A lift's sliding yoke has to tell two reed switches where it is. The switches sit inside a sealed aluminium housing, and the magnet that works them rides outside, on the part wanted here.

Datum: the yoke's pivot axis. The yoke's flat top is 30 mm above it and has M3 threads 7 and 17 mm behind it. The magnet, 6 mm across and 8 mm high, must stand upright 80 mm behind the axis, in line with the threads. It passes under the housing's floor, whose underside is 42 mm above the axis, and should come within 3 mm without touching.

At the end of travel the far end enters a notch 8.8 mm wide, with its walls 4.3 and 4.5 mm from the line of the threads and its floor at 28.5 mm. The notch leaves 6 mm beyond the magnet's centre. Wet, gritty surroundings; no load but the magnet. 200 a year.

Nothing here needs a bend: yoke top and magnet foot can share one plane. The arm is therefore a flat strip, laser-cut from 304 stainless sheet and tumbled. This steel resists the wet and is close to non-magnetic, so it draws little of the magnet's field away from the switches.

At 2 mm thick, the arm puts the magnet's top at 30 + 2 + 8 = 40 mm, 2 mm below the floor. The 7 mm width carries the 6 mm magnet and leaves 1.8 mm in all in the notch. The strip is 80 mm long and ends 3.5 mm past the magnet's centre, short of the notch's end.

Two 3.4 mm holes take the M3 screws. Until they are tight, their play lets the far end swing 2.9 mm to either side, and the notch leaves only 0.8 mm on its tighter side. So the strip is first set parallel to the yoke's side with a straightedge, its far end within 0.5 mm of the line of the threads; the tightened screws then hold it there. The corners are rounded to 2 mm.

CAD program (build123d, mm):

```python
"""Magnet arm. y counts back from the yoke's pivot axis; z = 0 is the yoke's flat top, 30 mm above that axis."""

import math
from build123d import *

METRIC = {2: (0.4, 1.6, 2.4), 2.5: (0.45, 2.05, 2.9), 3: (0.5, 2.5, 3.4), 4: (0.7, 3.3, 4.5), 5: (0.8, 4.2, 5.5), 8: (1.25, 6.8, 9),
          10: (1, 9, 11), 12: (1.5, 10.5, 13), 16: (1, 15, 17), 24: (1.5, 22.5, 25)}
ARM_W = 7
ARM_T = 2
ARM_SCREWS = (7, 17)
MAGNET_Y = 80


def outline(*corners):
    """A face within straight edges; a third number at a corner chamfers it, a negative one rounds it."""
    edges, ends = [], []
    for k, corner in enumerate(corners):
        here, cut = Vector(corner[:2]), corner[2] if len(corner) > 2 else 0
        a, b = ((Vector(corners[i % len(corners)][:2]) - here).normalized() for i in (k - 1, k + 1))
        half = math.radians(a.get_angle(b)) / 2
        leg = cut if cut >= 0 else -cut / math.tan(half)
        ends.append((here + a * leg, here + b * leg))
        if cut > 0:
            edges.append(Edge.make_line(*ends[-1]))
        elif cut < 0:
            edges.append(Edge.make_three_point_arc(ends[-1][0], here + (a + b).normalized() * (cut - cut / math.sin(half)), ends[-1][1]))
    edges += [Edge.make_line(p[1], q[0]) for p, q in zip(ends, ends[1:] + ends[:1]) if (p[1] - q[0]).length > 1e-6]
    face = Face(Wire.combine(edges)[0])
    return face if face.normal_at().Z > 0 else -face


def section(*corners):
    """The half section of a turned piece about z, from (diameter, z) corners."""
    return Plane.XZ * outline(*[(d / 2, *rest) for d, *rest in corners])


def oblong(width, height, r, at=(0, 0)):
    return outline(*[(at[0] + s * width / 2, at[1] + k * height / 2, -r) for s, k in ((1, 1), (-1, 1), (-1, -1), (1, -1))])


class Bore(BasePartObject):
    """A round hole of (diameter, depth) corners, cut down from the current locations."""

    def __init__(self, *corners):
        face = section((0, 0), *[(d, -depth) for d, depth in corners], *[(0, -corners[-1][1])] * (corners[-1][0] > 0))
        super().__init__(Solid.revolve(face, 360, Axis.Z), mode=Mode.SUBTRACT)


def Clearance(m, depth):
    Bore((METRIC[m][2], 0), (METRIC[m][2], depth))


start, end = ARM_SCREWS[0] - ARM_W / 2, MAGNET_Y + ARM_W / 2
with BuildPart() as arm:
    extrude(oblong(ARM_W, end - start, 2, (0, (start + end) / 2)), ARM_T)
    with Locations(*[(0, y, ARM_T) for y in ARM_SCREWS]):
        Clearance(3, ARM_T)

result = arm.part
```
